The traction battery needs a tray that locates it and closes the floor beneath it. The battery weighs 28 kg. Its body is 270 mm wide and 396 mm long, with a 4 mm foot plate 448 mm long.

Origin is the middle of the battery bay. Two lengthwise frame tubes, 40 mm wide, run under the tray with their centres at x ±100. They have M8 threads at x ±100, y ±212, and the battery's foot has matching holes. Cross tubes close the bay at y ±230.

The battery is lowered in from above by its two handles, so it should find its place without being aimed. Bumps can triple its weight. Water that gets in has to leave again. One per vehicle, 200 a year.

Because the battery's foot stands over both frame tubes, the tubes carry its weight, about 820 N on bumps. The tray itself can be thin: 2 mm S235, laser cut, folded and powder coated.

It is 456 mm long, which leaves 2 mm to each cross tube. Both long sides fold up by 40 mm, 276 mm apart inside. The 270 mm body drops between them with 3 mm each side, and the foot between the cross tubes with 6 mm at each end, so only a nudge is left to line up the screws. The flat between the bends is 272 mm, so the battery does not ride up on a bend radius. The ends stay open, since the cross tubes are there already.

Four 9 mm holes at ±100, ±212 let the battery's own M8 screws clamp foot and tray together to the frame. Two 12 mm drains lie on the centre line at y ±150, between the tubes. The battery's flat underside covers both, so they let out only what creeps beneath it. With them alone, the water beside the battery could leave only through the 2 mm gaps at the ends, which dirt can close. So each end has a notch in its middle, 40 mm wide and 12 mm deep: it reaches 8 mm under the foot and leaves 6 mm open between foot and cross tube.

The model, in CadQuery:

```python
"""Battery tray."""

import cadquery as cq

TUBE = 40
SPINE_X = 100
BAY_Y = (-240, 260)
TRAY_T = 2
BAY_L = BAY_Y[1] - BAY_Y[0] - TUBE
BATTERY = (270, 396, 220)
BATTERY_SCREW_Y = 212
END_NOTCH = (40, 12)  # width, and depth from the tray's end


def folded_tray(t, r, floor, length, height):
    """A sheet that lies on z = 0, with a flange folded up along each side: the bends begin at the edges of the floor."""
    outer = r + t
    return (
        cq.Workplane("XZ")
        .moveTo(-floor / 2 - outer, height)
        .vLineTo(outer)
        .tangentArcPoint((outer, -outer))
        .hLine(floor)
        .tangentArcPoint((outer, outer))
        .vLineTo(height)
        .hLine(-t)
        .vLineTo(outer)
        .tangentArcPoint((-r, -r))
        .hLine(-floor)
        .tangentArcPoint((-r, r))
        .vLineTo(height)
        .close()
        .extrude(length / 2, both=True)
    )


result = (
    folded_tray(TRAY_T, TRAY_T, BATTERY[0] + 2, BAY_L - 4, 40)
    .copyWorkplane(cq.Workplane("XY"))
    .rarray(2 * SPINE_X, 2 * BATTERY_SCREW_Y, 2, 2)
    .circle(9 / 2)
    .cutBlind(TRAY_T)
    .pushPoints([(0, -150), (0, 150)])  # drains
    .circle(12 / 2)
    .cutBlind(TRAY_T)
    .pushPoints([(0, 2 - BAY_L / 2), (0, BAY_L / 2 - 2)])  # the water beside the battery leaves here, past its foot
    .rect(END_NOTCH[0], 2 * END_NOTCH[1])
    .cutBlind(TRAY_T)
)
```
